- This is the middle housing of a fanless servo motor. It holds the stator and sheds about 40 W to still air at 40 °C.
- Datum: front end and shaft axis; the rear end lies 92 mm back.
- Front flange: 90 mm spigot, 8 long. Rear bracket: 94 mm spigot, 6 long. Both are sealed by O-rings on the spigots.
- Stator: 92.1 mm outside, 40 long, front face 26 mm back; it warms by 60 K. An M4 set screw 60 mm back, on top, enters its notch.
- Four M4 tie screws run the full length at ±27.5, ±62.5 mm.
- Four M10 heads, 16 mm across, lie at ±63.6, ±63.6 mm and need access from behind.
- Connector pedestal on top: 38 mm square foot, 56.3 mm above the axis, centred 70 mm back, with M3 screws on a 24.6 mm square and a 34 mm square gasket, 1 mm thick. Inside it: a 10 mm lead grommet 78 mm back, and an M4 earth screw 68 mm back, 8 mm aside.
- Room: 160 mm square.
- 3,000 a year.

Fins, tie-screw ports and core all run straight along the axis, so one extruded 6063 section gives them without a casting. The section is a cross. Its 66 mm wings leave the corners open for the M10 screws, and eight fins on each side add about 0.06 m² of surface.

The profile comes with an 88.5 mm bore, which is opened to 90, 92 and 94 mm. That leaves 5 mm of wall round the stator, and a 1 mm shoulder stops the stack 26 mm from the front. The 0.1 mm shrink fit loses 92 × 11×10⁻⁶ × 60 = 0.06 mm when warm and still holds.

A solid platform is extruded under the pedestal, because the M3 threads need depth above the bore. Its top is milled to 56.3 mm, with a recess 0.8 mm deep for the gasket. The foot then lands on bare metal round it. The lead hole, earth thread and set screw all lie inside that gasket.

CAD program (FreeCAD, mm):

```python
"""Frame. Its origin lies on the shaft axis in its front end, with the rear toward -Z and the top toward +Y.

Constants that end in _Z are measured from the motor's mounting face, 16 mm ahead of that end.
"""

import math
import FreeCAD as App
import Part
from FreeCAD import Vector

PITCH = {2: 0.4, 3: 0.5, 4: 0.7, 5: 0.8, 6: 1.0}  # ISO metric coarse
DRILL_POINT = 140
LEAD_IN = 0.5
GASKET_GAP = 0.8
FLANGE_T = 14
PAD_H = 2
FRONT_SPIGOT_D = 90
FRAME_L, CORE_D = 92, 102
SIDE_TIP, WING_TIP, WING_HALF = 67, 70, 33
FIN_COUNT, FIN_PITCH, FIN_TIP_T, FIN_ROOT_T, FIN_ROOT_R = 8, 9.1, 2.2, 3, 1.5
WING_FINS, WING_WALL, WING_CORNER_R = 4, 3, 3
PORT_W, PORT_H = 11, 13
TIE_X = 27.5
TIE_Y = 62.5
TIE_HOLE_D = 4.8
PLATFORM_W, PLATFORM_Y = 38, 57
SEAT_W, SEAT_L, SEAT_R = 43, 39, 4  # the pedestal's seat
SEAT_RECESS_W, SEAT_Y = 35, 55.5  # the recess for its gasket, and that recess's floor
REAR_SPIGOT_D = 94
REAR_SPIGOT_L = 6
LEAD_HOLE_D, LEAD_HOLE_Z = 10, -94
EARTH_X = 8
EARTH_Z = -84
EARTH_THREAD = 6
STATOR_SCREW_Z = -76
FRAME_Z = -FLANGE_T - PAD_H
SHELL_HOLES = 24.6
POWER_Z = -86
PEDESTAL_THREAD = 8
STATOR_D = 92
STACK_FRONT_Z = -42
ORIGIN, X_AXIS, Y_AXIS, Z_AXIS = Vector(0, 0, 0), Vector(1, 0, 0), Vector(0, 1, 0), Vector(0, 0, 1)


def square_of(spacing):
    return [(sx * spacing / 2, sy * spacing / 2) for sx, sy in ((1, 1), (-1, 1), (-1, -1), (1, -1))]


def slope(degrees):
    return math.tan(math.radians(degrees))


def half_section(points):
    """A half section for revolving about Z, from (radius, z)."""
    corners = [Vector(r, 0, z) for r, z in points]
    return Part.Face(Part.makePolygon(corners + corners[:1]))


def drill_depth(size, thread):
    """Full-diameter depth of the tapping hole under a thread of that depth."""
    return thread + 2 * PITCH[size]


def blind_thread(size, thread):
    """A tapped blind hole from z = 0 downward, with its tapping hole and the drill's point."""
    core, deep = (size - PITCH[size]) / 2, drill_depth(size, thread)
    return half_section([(0, 0), (size / 2, 0), (size / 2, -thread), (core, -thread), (core, -deep),
                         (0, -deep - core / slope(DRILL_POINT / 2))]).revolve(ORIGIN, Z_AXIS, 360)


def plain_hole(diameter, depth):
    """A plain hole from z = 0 downward."""
    return Part.makeCylinder(diameter / 2, depth, Vector(0, 0, -depth))


def rounded_block(width, length, height, radius):
    """A block centred on Z that stands on z = 0, with its upright edges rounded."""
    block = Part.makeBox(width, length, height, Vector(-width / 2, -length / 2, 0))
    return block.makeFillet(radius, [e for e in block.Edges if abs(e.CenterOfMass.z - height / 2) < 0.01])


def fin_outline(root, tip):
    """One tapered fin along +X with a round tip."""
    end = tip - FIN_TIP_T / 2
    a, b = Vector(root, -FIN_ROOT_T / 2, 0), Vector(end, -FIN_TIP_T / 2, 0)
    c, d = Vector(end, FIN_TIP_T / 2, 0), Vector(root, FIN_ROOT_T / 2, 0)
    return Part.Face(Part.Wire([
        Part.LineSegment(a, b).toShape(),
        Part.Arc(b, Vector(tip, 0, 0), c).toShape(),
        Part.LineSegment(c, d).toShape(),
        Part.LineSegment(d, a).toShape(),
    ]))


def upright_edges(shape):
    """The edges that run the full length of the extrusion."""
    return [e for e in shape.Edges if abs(e.CenterOfMass.z + FRAME_L / 2) < 0.01]


def frame_section():
    """The extruded section: a round core with four finned wings."""
    root = FRONT_SPIGOT_D / 2 - 10
    along = Vector(0, 0, -FRAME_L)

    # outer wall of a wing, with the port for a tie screw
    inner = WING_HALF - WING_WALL
    corners = [Vector(x, y, 0) for x, y in (
        (inner, root), (WING_HALF, root), (WING_HALF, WING_TIP), (WING_HALF - PORT_W, WING_TIP),
        (WING_HALF - PORT_W, WING_TIP - PORT_H), (inner, WING_TIP - PORT_H))]
    wall = Part.Face(Part.makePolygon(corners + corners[:1])).extrude(along)
    wall = wall.makeFillet(WING_CORNER_R, [e for e in upright_edges(wall) if e.CenterOfMass.y > root + 1])
    wall = wall.cut(Part.makeCylinder(TIE_HOLE_D / 2, FRAME_L, Vector(TIE_X, TIE_Y, -FRAME_L)))
    opposite = wall.mirror(ORIGIN, X_AXIS)
    parts = [wall, opposite, wall.mirror(ORIGIN, Y_AXIS), opposite.mirror(ORIGIN, Y_AXIS)]

    for count, tip, angles in ((FIN_COUNT, SIDE_TIP, (0, 180)), (WING_FINS, WING_TIP, (90, -90))):
        fin = fin_outline(root, tip).extrude(along)
        for i in range(count):
            placed = fin.translated(Vector(0, (i - (count - 1) / 2) * FIN_PITCH, 0))
            parts += [placed.rotated(ORIGIN, Z_AXIS, angle) for angle in angles]

    parts.append(rounded_block(PLATFORM_W, PLATFORM_Y, FRAME_L, 1).translated(Vector(0, PLATFORM_Y / 2, -FRAME_L)))

    # the core's seam lies under the platform
    core = Part.makeCylinder(CORE_D / 2, FRAME_L, Vector(0, 0, -FRAME_L)).rotated(ORIGIN, Z_AXIS, 90)
    section = core.multiFuse(parts).removeSplitter()
    roots = [e for e in upright_edges(section)
             if abs(math.hypot(e.CenterOfMass.x, e.CenterOfMass.y) - CORE_D / 2) < 0.01]
    return section.makeFillet(FIN_ROOT_R, roots)


def frame_bore():
    """Bored outline from the rear end to the front; the frame's origin lies in its front end."""
    rear, seat, front = REAR_SPIGOT_D / 2, STATOR_D / 2, FRONT_SPIGOT_D / 2
    step, shoulder = -FRAME_L + REAR_SPIGOT_L + 1, STACK_FRONT_Z - FRAME_Z
    return [(rear + LEAD_IN, -FRAME_L), (rear, -FRAME_L + 2 * LEAD_IN), (rear, step), (seat, step + 2), (seat, shoulder), (front, shoulder),
            (front, -2 * LEAD_IN), (front + LEAD_IN, 0)]


# the seat's normal is +Y; its own y runs along -Z
seat = App.Placement(Vector(0, SEAT_Y, POWER_Z - FRAME_Z), App.Rotation(X_AXIS, -90))

frame = frame_section()
frame = frame.cut(half_section([(0, -FRAME_L), *frame_bore(), (0, 0)]).revolve(ORIGIN, Z_AXIS, 360))

cuts = [
    rounded_block(SEAT_W, SEAT_L, WING_TIP - SEAT_Y, SEAT_R).translated(Vector(0, 0, GASKET_GAP)),
    rounded_block(SEAT_RECESS_W, SEAT_RECESS_W, GASKET_GAP, SEAT_R),
]
for x, y in square_of(SHELL_HOLES):
    cuts.append(blind_thread(3, PEDESTAL_THREAD).translated(Vector(x, y, 0)))
cuts.append(blind_thread(4, EARTH_THREAD).translated(Vector(EARTH_X, POWER_Z - EARTH_Z, 0)))
cuts.append(plain_hole(LEAD_HOLE_D, SEAT_Y / 2).translated(Vector(0, POWER_Z - LEAD_HOLE_Z, 0)))
cuts.append(plain_hole(4, SEAT_Y / 2).translated(Vector(0, POWER_Z - STATOR_SCREW_Z, 0)))
for tool in cuts:
    frame = frame.cut(tool.transformed(seat.toMatrix()))

result = frame
Part.show(result)
```
